This is the visible upper shell of a drone's leg. It keeps grass and mud off the knee and must survive sun and knocks, but carries no load from the foot. We use 120 a year.

Datum: the leg's tube axis, z up the tube from the foot's tip, x to the leg's front. On the craft the tube leans 41 degrees, top inwards.

- Tube: 25 mm diameter, up to z = 494.
- Knee: 24 wide, front face at x = 14 with an M3 thread at z = 505; its top eye has a 9 mm radius round (18, 572).
- A link 14 wide leaves that eye to the rear, between 7 degrees below and 43 above the -x direction.
- A flat cover closes the rear at x = -21 up to z = 490, with 2.9 mm tapping screws at z = 375, y = ±25.6.
- The lower shell, 1.6 thick, meets yours on a slanted plane from (-21, 239) to (35, 313). It is 52 wide at the rear there.

The shell only has to keep its shape outdoors, so I print it in ASA, which stands sunlight, with a 1.6 mm wall. It widens upwards to make room for the knee and has a ridge in front.

The top is cut square to the vertical, 15 mm above the knee's upper pin. The part is drawn leaning 41 degrees, so this cap lies level and gives the print a flat face to start on.

One M3 screw holds it to the knee. A 10.5 mm boss reaches back to the knee's front face, and a 7 mm well lets the head go in from outside. Lower down, a 2 mm rib sits on the tube with 0.1 mm of play. It is open to the rear, so the shell goes on from the front, and it carries the bosses for the cover's screws.

At the joint a thinner lip runs 6 mm into the lower shell and keeps both skins flush. A notch 18 mm wide at the top rear gives the link 2 mm each side.

The model, in CadQuery:

```python
"""Upper fairing. It leans as on the robot, so that its cap lies level."""

import math
import cadquery as cq


def sin(degrees):
    return math.sin(math.radians(degrees))


def cos(degrees):
    return math.cos(math.radians(degrees))


def polar(radius, angle, centre=(0, 0)):
    return centre[0] + radius * cos(angle), centre[1] + radius * sin(angle)


CLEAR = {2: 2.4, 2.5: 2.9, 3: 3.4, 4: 4.5}
TAPPING_PILOT = 2.3
WALL = 1.6
UPPER_W = 14
SHANK_LEAN, KNEE_UPPER = 41, (18, 572)
KNEE_FRONT = 14
SPAR_D = 25
FAIRING_RIDGE, FAIRING_SIDE = ((26, 123), (57, 556)), ((21, 110), (38.5, 575))  # (x, z) and (half width, z)
FAIRING_BACK, FAIRING_ROOF, FAIRING_CAP, FAIRING_R = -21, 0.45, 15, 2.5
FAIRING_SEAM, FAIRING_LAP = ((FAIRING_BACK, 0, 239), (0.8, 0, -0.6)), 6  # two prints
FAIRING_SCREW_Z = 505
SADDLES = (375, 215)
X = (1, 0, 0)


def block(x0, x1, y0, y1, z0, z1):
    return cq.Workplane("XY", origin=(x0, y0, z0)).box(x1 - x0, y1 - y0, z1 - z0, centered=False)


def across(corners, width):
    """Extrudes a polygon of (x, z) to both sides of the XZ plane."""
    return cq.Workplane("XZ").polyline(corners).close().extrude(width / 2, both=True)


def rod(at, d, length):
    """A cylinder that runs forward from a point."""
    return cq.Workplane("YZ", origin=at).circle(d / 2).extrude(length)


def behind(point, out, offset=0):
    """The space behind a face (point, outward direction) that is moved out by offset."""
    return cq.Workplane(cq.Plane(point, normal=out)).workplane(offset=offset).rect(4000, 4000).extrude(-4000)


def facets(faces, inset=0, rounded=0):
    """The body that lies behind all faces (point, outward direction), each moved in by inset."""
    body = cq.Workplane("XY").box(2000, 2000, 2000)
    for point, out in faces:
        body = body.intersect(behind(point, out, -inset))
    if rounded:
        body = body.edges().fillet(rounded)
    return body


def between(first, second, z):
    """The value at z on the line through two pairs (value, z)."""
    return first[0] + (second[0] - first[0]) * (z - first[1]) / (second[1] - first[1])


def ridge(z):
    return between(*FAIRING_RIDGE, z)


def fairing_half_width(z):
    return between(*FAIRING_SIDE, z)


def fairing_body(inset):
    """The whole fairing, run on past its open back and foot."""
    lean, taper = ridge(1) - ridge(0), fairing_half_width(1) - fairing_half_width(0)
    up = (sin(SHANK_LEAN), 0, cos(SHANK_LEAN))
    cap = (KNEE_UPPER[0] + FAIRING_CAP * up[0], 0, KNEE_UPPER[1] + FAIRING_CAP * up[2])
    faces = [(cap, up), ((FAIRING_BACK - 15, 0, 0), (-1, 0, 0)), ((0, 0, 70), (0, 0, -1))]
    for way in (-1, 1):
        faces += [
            ((0, way * fairing_half_width(0), 0), (0, way, -taper)),
            ((ridge(0), 0, 0), (1, way * FAIRING_ROOF, -lean)),
            ((0, 0, 610), (0, way * 0.3, 1)),
        ]
    flat = [
        (ridge(212) + 3, 212 - 1.4 * inset),
        (ridge(222) - 4.5 - inset, 222 - 0.5 * inset),
        (ridge(464) - 5.5 - inset, 464 + 0.5 * inset),
        (ridge(477) + 3, 477 + 1.4 * inset),
    ]
    return facets(faces, inset, max(FAIRING_R - inset, 0)).cut(across(flat, 60))  # the flat along the ridge


def fairing_screws():
    return [(way * (fairing_half_width(z) - 5.4), z) for z in SADDLES for way in (-1, 1)]


def tube_way(z, d):
    """Room for the tube, open to the back and slightly wider there"""
    r, tail_r, tail = d / 2 + 0.1, d / 2 + 1, (-40, 0)
    angle = math.degrees(math.acos((tail_r - r) / -tail[0]))
    return (
        cq.Workplane("XY", origin=(0, 0, z - 5))
        .moveTo(*polar(r, -angle))
        .threePointArc((r, 0), polar(r, angle))
        .lineTo(*polar(tail_r, angle, tail))
        .threePointArc((tail[0] - tail_r, 0), polar(tail_r, -angle, tail))
        .close()
        .extrude(10)
    )


def fairing_rib(z, d=SPAR_D):
    """A rib that sits on the tube, with bosses for the rear cover's screws"""
    back = FAIRING_BACK + WALL
    screws = [y for y, at in fairing_screws() if at == z]
    rib = block(back, 60, -45, 45, z - 1, z + 1)
    for y in screws:
        y0, y1 = sorted((y - math.copysign(3.6, y), math.copysign(45, y)))
        rib = rib.union(block(back, back + 11, y0, y1, z - 3.6, z + 3.6))
    rib = rib.intersect(fairing_body(WALL / 2)).cut(tube_way(z, d))
    for y in screws:
        rib = rib.cut(rod((back, y, z), TAPPING_PILOT, 9.5))
    return rib


lap = (
    fairing_body(WALL + 0.25)
    .intersect(behind(*FAIRING_SEAM, FAIRING_LAP))
    .union(fairing_body(WALL / 2).intersect(behind(*FAIRING_SEAM, -0.2)))
    .cut(fairing_body(2 * WALL))
    .cut(behind(*FAIRING_SEAM, -FAIRING_LAP))
    .cut(behind((FAIRING_BACK + WALL + 1, 0, 0), X))
)
boss = rod((KNEE_FRONT, 0, FAIRING_SCREW_Z), 10.5, 50).intersect(fairing_body(WALL / 2))
link_way = [(-30, 595), (10, 595), (-30, 595 + 40 * sin(SHANK_LEAN) / cos(SHANK_LEAN))]
upright = (
    fairing_body(0)
    .cut(fairing_body(WALL))
    .intersect(behind(*FAIRING_SEAM, -0.1))
    .cut(behind((FAIRING_BACK, 0, 0), X))
    .union(lap)
    .union(boss)
    .union(fairing_rib(SADDLES[0]))
    .cut(rod((KNEE_FRONT, 0, FAIRING_SCREW_Z), CLEAR[3], 3))
    .cut(rod((KNEE_FRONT + 3, 0, FAIRING_SCREW_Z), 7, 50))
    .cut(across(link_way, UPPER_W + 4))  # way for the upper link
)

result = upright.rotate((0, 0, 0), (0, 1, 0), -SHANK_LEAN)
```
